Behind its walking legs a toy swimming crab carries two curled paddles. They aren't driven; they only wobble a little as it runs. Datum for the right one: its post's axis, at the height z = 0; X outward, Y rearward, mm.
- Post: 2 in diameter, on a seat at z = −1.7, ending at z = 1.8. A keeper above it ends at z = 1.9.
- The way out is a notch in the hull's wall, 5.6 wide, heading 35 degrees rearward from X. The wall lies 4 to 6.5 from the post; the notch's floor is at z = −1.85, and a lip hangs over it at z = 1.8.
- Swing: 8 degrees each way, ended by the notch.
- Curl round behind the hull, at most 32 behind the post, and at rest stay outboard of x = −15, where the twin begins.
- No load but handling. 100,000 a year, glossy.

With no drive and no load, the paddle can be one loose ABS moulding trapped by its neighbours. Its eye is 3.2 mm high in the 3.6 mm between seat and keeper, and its 2.25 mm bore is free enough on the post to wobble.

The arm leaves along the notch's heading, about 4 mm wide at the wall. That leaves it room to swing until the notch's sides stop it.

Beyond the hull it turns through two short segments and comes back inward as a blade in two lobes, up to 11.6 mm wide and about 3 mm thick. The outline ends about 26 mm behind the post and 2.7 mm short of the twin's side.

All the segments' middles lie in one gently tilted plane and their sections are ovals. The halves of a mould can part along that plane with natural draft and no slides. A midrib, about 0.3 mm proud, gives the blade its living look.

The part in CadQuery (millimetres):

```python
"""Paddle right."""

import math
import cadquery as cq

PLAY = 0.25
LEG_EYE_D = 4.6
POST_D = 2
PADDLE_POST = (15, 19.2)
PADDLE_EYE_H = 3.2
PADDLE_TILT = (-0.13, 0.17)
PADDLE = [
    (40, [(15.9, 20, 1.7, 1.45), (18.8, 22.2, 1.9, 1.5), (21.8, 23.8, 2.7, 1.8), (24, 25.1, 2.9, 1.9)]),
    (40, [(24, 25.1, 2.4, 1.4), (25.6, 26.1, 3.1, 1.9), (28.4, 28.1, 3.4, 2.1), (31.2, 30.5, 2.6, 1.7), (32.4, 31.6, 1, 0.7)]),
    (90, [(31.1, 29.4, 1, 0.7), (31.3, 31.6, 2.3, 1.5), (31.1, 35.4, 2.7, 1.9), (30.4, 39, 2.2, 1.5), (30.1, 40.3, 0.9, 0.6)]),
    (180, [(30.4, 36.4, 1.2, 0.8), (27.6, 36.5, 3.6, 1.3), (23.6, 37.4, 5.4, 1.6), (19.4, 38.5, 5.8, 1.6), (16, 39.6, 4.4, 0.9)]),
    (180, [(16, 39.6, 4.4, 0.9), (13.6, 39.9, 4.9, 1.1), (10, 40.1, 5.1, 1.1), (6.4, 40.1, 4.5, 1), (3.8, 40, 2.8, 0.8), (2.7, 39.9, 1, 0.5)]),
    (180, [(29.6, 36.3, 0.5, 0.6), (27.6, 36.5, 0.9, 1.7), (23.6, 37.4, 0.9, 1.9), (20, 38.3, 0.4, 1.2)])]  # midrib


def polar(r, angle):
    return r * math.cos(math.radians(angle)), r * math.sin(math.radians(angle))


def loop(points):
    """A smooth closed section through points."""
    edge = cq.Edge.makeSpline(points, periodic=True, parameters=list(range(len(points) + 1)))
    return cq.Wire.assembleEdges([edge])


def oval(centre, across, up):
    """An elliptic section from two half axes, with its seam below."""
    return loop([centre + across * s - up * c for c, s in (polar(1, a) for a in range(0, 360, 30))])


def on_paddle(x, y):
    return cq.Vector(x, y, PADDLE_TILT[0] * x + PADDLE_TILT[1] * y)


part = cq.Workplane("XY").cylinder(PADDLE_EYE_H, LEG_EYE_D / 2)
for direction, rows in PADDLE:
    sections = [
        oval(on_paddle(x - PADDLE_POST[0], y - PADDLE_POST[1]), on_paddle(*polar(w, direction + 90)), cq.Vector(0, 0, h))
        for x, y, w, h in rows
    ]
    part = part.union(cq.Workplane(obj=cq.Solid.makeLoft(sections)))
part = part.cut(cq.Workplane("XY").cylinder(2 * PADDLE_EYE_H, (POST_D + PLAY) / 2))

result = part
```
